The hub joins a removable wheel to its shaft; 1,200 a year. From the tub's side outward: a sealed bearing's inner ring ends at 29.5 mm and needs a flat at least 22 mm across to press on it. Beside it a clip, 27.1 mm inside, reaches 30.7 mm, and the fixed housing, bored 32 mm, ends at 34.5 mm. The shaft is 12 mm, ends at 40.5 mm, and has a round-ended key 4 mm wide, 10 mm long, standing 7.5 mm from the axis. An M5 screw with a 2.75 mm head and a 15 x 2 mm washer holds the hub on. The wheel's web, 4 mm thick in all, bears at 42 mm. It has a 34 mm bore and four holes for M4 bolts on a 44 mm circle, with heads 2.8 mm high inboard. A 33.4 mm cover takes four M2 screws on a 21 mm circle. Torque peaks at 5.8 N m both ways, in mud and water.

A stepped nose does the close work inboard. At 22.8 mm with a small chamfer, its flat is 22.2 mm: enough for the bearing, and clear of the clip. From 32.5 mm it widens to a 30 mm boss that runs 2 mm inside the housing with a 1 mm gap, which keeps coarse grit out. Finer grit, mud and water get through, and are left to the bearing's own seals.

The flange is 53 mm across, just enough to seat the bolt heads, and 4 mm thick. Its back lies at 38 mm, so the heads pass the housing by 0.7 mm. The bolts screw into tapped holes and stay put when a wheel comes off. A 33.7 mm pilot centres the web and ends flush with it. A 16.5 mm recess with its floor at 41 mm sinks the end screw below the cover.

The key presses with 5800 / 6.75 / (1.5 x 6) = 95 MPa, reversing, so the hub is C45, zinc plated. Pilot, wheel face and bore are turned in one chucking so the wheel runs true; the keyway is broached.

The part in CadQuery (millimetres):

```python
"""Hub."""

import math
import cadquery as cq

TRACK = 258
TUB_W = 170
M2, M4 = 2, 4
PITCH = {M2: 0.4, M4: 0.7}
BEARING_W = 7
BEARING_1, SPACER_L = 9.5, 6
BEARING_2 = BEARING_1 + BEARING_W + SPACER_L
BEARING_END = BEARING_2 + BEARING_W
HUB_BORE = 12
KEY = 4
KEY_WAY = 1.8
LEAD_IN = 0.5
RIM_T = 2
HUB_FACE = TRACK / 2 - RIM_T - TUB_W / 2
HUB_FLANGE_D, HUB_FLANGE_T = 53, 4
HUB_NOSE_D, HUB_BOSS_D, HUB_BOSS_START = 22.8, 30, 32.5  # the nose presses on the bearing's inner ring; the boss runs in the housing's mouth and keeps coarse grit off the bearing
PILOT_D, PILOT_H, RECESS_D, RECESS_FLOOR = 33.7, 4, 16.5, 41
HUB_END = HUB_FACE + PILOT_H
WHEEL_PCD, WHEEL_BOLTS = 44, 4
CAP_PCD = 21
CAP_SCREWS = 4
CAP_TAP = 5.5


def ring(radius, count, start=0):
    """Evenly spaced points on a circle."""
    return [(radius * math.cos(a), radius * math.sin(a)) for a in (math.radians(start + 360 * k / count) for k in range(count))]


def turned(outline):
    """A solid of revolution about z, from its half section as (radius, z)."""
    return cq.Workplane("XZ").polyline(outline).close().revolve(360, (0, 0, 0), (0, 1, 0))


HUB_BACK = HUB_FACE - HUB_FLANGE_T
HUB_INBOARD = [
    (HUB_NOSE_D / 2 - 0.3, BEARING_END), (HUB_NOSE_D / 2, BEARING_END + 0.3), (HUB_NOSE_D / 2, HUB_BOSS_START), (HUB_BOSS_D / 2 - 1, HUB_BOSS_START),
    (HUB_BOSS_D / 2, HUB_BOSS_START + 1), (HUB_BOSS_D / 2, HUB_BACK), (HUB_FLANGE_D / 2 - LEAD_IN, HUB_BACK), (HUB_FLANGE_D / 2, HUB_BACK + LEAD_IN),
]
HUB_OUTBOARD = [(HUB_FLANGE_D / 2, HUB_FACE - LEAD_IN), (HUB_FLANGE_D / 2 - LEAD_IN, HUB_FACE), (PILOT_D / 2, HUB_FACE), (PILOT_D / 2, HUB_END - LEAD_IN), (PILOT_D / 2 - LEAD_IN, HUB_END)]
HUB_INSIDE = [(RECESS_D / 2, HUB_END), (RECESS_D / 2, RECESS_FLOOR), (HUB_BORE / 2, RECESS_FLOOR), (HUB_BORE / 2, BEARING_END + LEAD_IN), (HUB_BORE / 2 + LEAD_IN, BEARING_END)]
WHEEL_HOLES = ring(WHEEL_PCD / 2, WHEEL_BOLTS)
CAP_HOLES = ring(CAP_PCD / 2, CAP_SCREWS)
CAP_DRILL = CAP_TAP + 1

key_way = cq.Workplane("XY").box(HUB_BORE / 2 + KEY_WAY, KEY, HUB_END, centered=(False, True, False))

hub = (
    turned(HUB_INBOARD + HUB_OUTBOARD + HUB_INSIDE)
    .cut(key_way)
    .copyWorkplane(cq.Workplane("XY", origin=(0, 0, HUB_END)))
    .pushPoints(WHEEL_HOLES)
    .hole(M4, HUB_END)
    .pushPoints(CAP_HOLES)
    .hole(M2, CAP_TAP)
    .pushPoints(CAP_HOLES)
    .hole(M2 - PITCH[M2], CAP_DRILL)
)

result = hub
```
